This part fixes a wrist gearmotor beside the end of a robot's forearm, a bar 22 mm wide whose centreline passes 31 mm from the wrist axis, on its 90 degree side, and has two M4 holes at -25.5 and +9.5 mm along it. The gearhead has a 16 mm pilot, four M3 on a 22 mm circle and a 6 mm shaft; a clamping hub turns 8.5 to 15 mm beyond its face, within radius 13.3 mm except for an ear 10 mm wide that reaches 16.5 mm and must be stopped, turning anticlockwise, with its centreline at 260 degrees from the forearm's outward direction; all angles run anticlockwise, seen from the shaft's end. An 18 x 12 mm sensor board stands on edge 25 mm from the axis, facing 228 degrees and centred 7.5 mm toward 138 degrees, its top 15 mm above the motor face. Motor torque peaks at 0.8 N m, a knock bends the mount with 2.3 N m, and the motor runs warm in rooms up to 35 °C; 50 a year.

A flat plate beside the bar is the shortest path from motor to forearm. It is 5 mm thick PETG, printed motor face down so that bending runs along the layers. Where it meets the bar it is 56.5 mm wide, so the knock gives 2,300 / 235 = 10 MPa.

Two M4 screws 35 mm apart, in 4.5 mm holes in both plate and bar, could let the plate turn by 1.6 degrees. A 2 mm lip along the bar's far edge squares it.

The stop is a lug between radii 14.5 and 20 mm: the hub's body passes inside it and the ear's flank, 5 mm off its centreline, meets it with 2.9 mm of overlap. It stands 7 mm high and so catches 3.5 mm of the hub's thickness. At 0.8 N m the ear pushes with about 53 N.

A small upright block carries the sensor board, with a relief behind it for solder joints. How warm the motor makes the plate is still to be tested.

The model, in build123d:

```python
"""Wrist plate."""

import math
from build123d import *

FOREARM_ANGLE = -48
WRIST_OFFSET = 31
WRIST_STOP = 122
CLEAR = {2.5: 2.9, 3: 3.4, 4: 4.5, 6: 6.6}  # ISO 273, medium
TAPPING_PILOT, TAPPING_DEPTH = 1.9, 5.5
PLAY, LEAD_IN = 0.2, 0.5
WRIST_PILOT = 16
WRIST_PCD = 22
SMALL_HUB = dict(t=6.5, body=18, square=14.14, lobe=6.6, ears=10, reach=16.5, pinch=3, offset=13.3)
BAR_W = 22
PLATE_R, PLATE_T, PLATE_BACK, PLATE_KNEE, PLATE_SCREWS = 20, 5, -36.5, 10, (-25.5, 9.5)
WRIST_HOLDER_X, WRIST_HOLDER_Y, WRIST_HOLDER_T, WRIST_HOLDER_H = -25, 7.5, 5.5, 15
PLATE_LIP, PLATE_LIP_X = 2, (-30, 18)
LUG_R, LUG_L, LUG_H = 14.5, 9, 7
SENSOR_L = 18
SENSOR_W = 12
SENSOR_HOLES = [(-6, -2), (6, -2)]
SENSOR_WIRE_Y = -4
SENSOR_RELIEF_W = 7.6
SENSOR_RELIEF = 1.5
LOW = (Align.CENTER, Align.CENTER, Align.MIN)


def square(pitch):
    return [(sx * pitch / 2, sy * pitch / 2) for sx, sy in ((1, 1), (-1, 1), (-1, -1), (1, -1))]


def bolt_circle(diameter):
    return square(diameter / math.sqrt(2))


def post(d, z0, z1, at=((0, 0),), mode=Mode.ADD):
    with Locations(*[(x, y, z0) for x, y in at]):
        Cylinder(d / 2, z1 - z0, align=LOW, mode=mode)


def bore(d, z0, z1, at=((0, 0),)):
    post(d, z0, z1, at, Mode.SUBTRACT)


def block(xs, ys, zs, mode=Mode.ADD):
    with Locations((sum(xs) / 2, sum(ys) / 2, sum(zs) / 2)):
        Box(abs(xs[1] - xs[0]), abs(ys[1] - ys[0]), abs(zs[1] - zs[0]), mode=mode)


def countersink(d, z, way, at=((0, 0),), depth=None):
    """A 90 degree cone of diameter d in the face at z, which looks up (way 1) or down (-1)."""
    depth = depth or d / 2 - 0.5
    with Locations(*[Location((x, y, z), (180 if way > 0 else 0, 0, 0)) for x, y in at]):
        Cone(d / 2, d / 2 - depth, depth, align=LOW, mode=Mode.SUBTRACT)


def seat(d, z, way, depth):
    """A seat or pilot bore with its lead-in."""
    bore(d, *sorted((z, z - way * depth)))
    countersink(d + 2 * LEAD_IN, z, way, depth=LEAD_IN)


def tangent_point(x, y, r, turn):
    """Where a line from (x, y) touches the circle r about the origin."""
    angle = math.atan2(y, x) + turn * math.acos(r / math.hypot(x, y))
    return r * math.cos(angle), r * math.sin(angle)


def sensor_seat(place, relief=SENSOR_RELIEF):
    """Screw pilots and a relief for the solder joints behind a home sensor board."""
    with Locations(place):
        bore(TAPPING_PILOT, -TAPPING_DEPTH, 0, SENSOR_HOLES)
        block((-SENSOR_RELIEF_W / 2, SENSOR_RELIEF_W / 2), (-SENSOR_W / 2, SENSOR_WIRE_Y + 2), (-relief, 0), Mode.SUBTRACT)


def facing(origin, normal, up):
    return Plane(origin, Vector(up).cross(Vector(normal)), normal).location


PLATE_SENSOR = Rot(0, 0, -FOREARM_ANGLE) * facing((WRIST_HOLDER_X, WRIST_HOLDER_Y, WRIST_HOLDER_H - SENSOR_W / 2), (-1, 0, 0), (0, 0, 1))
PLATE_HOLES = [(x, WRIST_OFFSET) for x in PLATE_SCREWS]

top = WRIST_OFFSET + BAR_W / 2
with BuildPart() as plate:
    with BuildSketch() as outline:
        Circle(PLATE_R)
        Polygon((PLATE_R, 0), (PLATE_R, top), (PLATE_BACK, top), (PLATE_BACK, PLATE_KNEE), tangent_point(PLATE_BACK, PLATE_KNEE, PLATE_R, 1), align=None)
        fillet(outline.vertices().group_by(Axis.X)[0], PLATE_T)
    extrude(amount=PLATE_T)
    with Locations(Rot(0, 0, -FOREARM_ANGLE)):
        span = (WRIST_HOLDER_Y - SENSOR_L / 2, WRIST_HOLDER_Y + SENSOR_L / 2)
        block((WRIST_HOLDER_X, WRIST_HOLDER_X + WRIST_HOLDER_T), span, (0, WRIST_HOLDER_H))
        block((WRIST_HOLDER_X, -PLATE_R / 2), span, (0, PLATE_T))
    block(PLATE_LIP_X, (top, top + PLATE_LIP), (0, PLATE_T + PLATE_LIP))
    with BuildSketch(Plane.XY.offset(PLATE_T)):  # stop lug
        Circle(PLATE_R)
        Circle(LUG_R, mode=Mode.SUBTRACT)
        with Locations(Rot(0, 0, WRIST_STOP - FOREARM_ANGLE) * Pos(-SMALL_HUB["ears"] / 2, LUG_L)):
            Rectangle(LUG_L, PLATE_R, align=(Align.MAX, Align.MIN), mode=Mode.INTERSECT)
    extrude(amount=LUG_H)
    seat(WRIST_PILOT + PLAY, 0, -1, PLATE_T)
    bore(CLEAR[3], 0, PLATE_T, bolt_circle(WRIST_PCD))
    bore(CLEAR[4], 0, PLATE_T, PLATE_HOLES)
    sensor_seat(PLATE_SENSOR)

result = plate.part
```
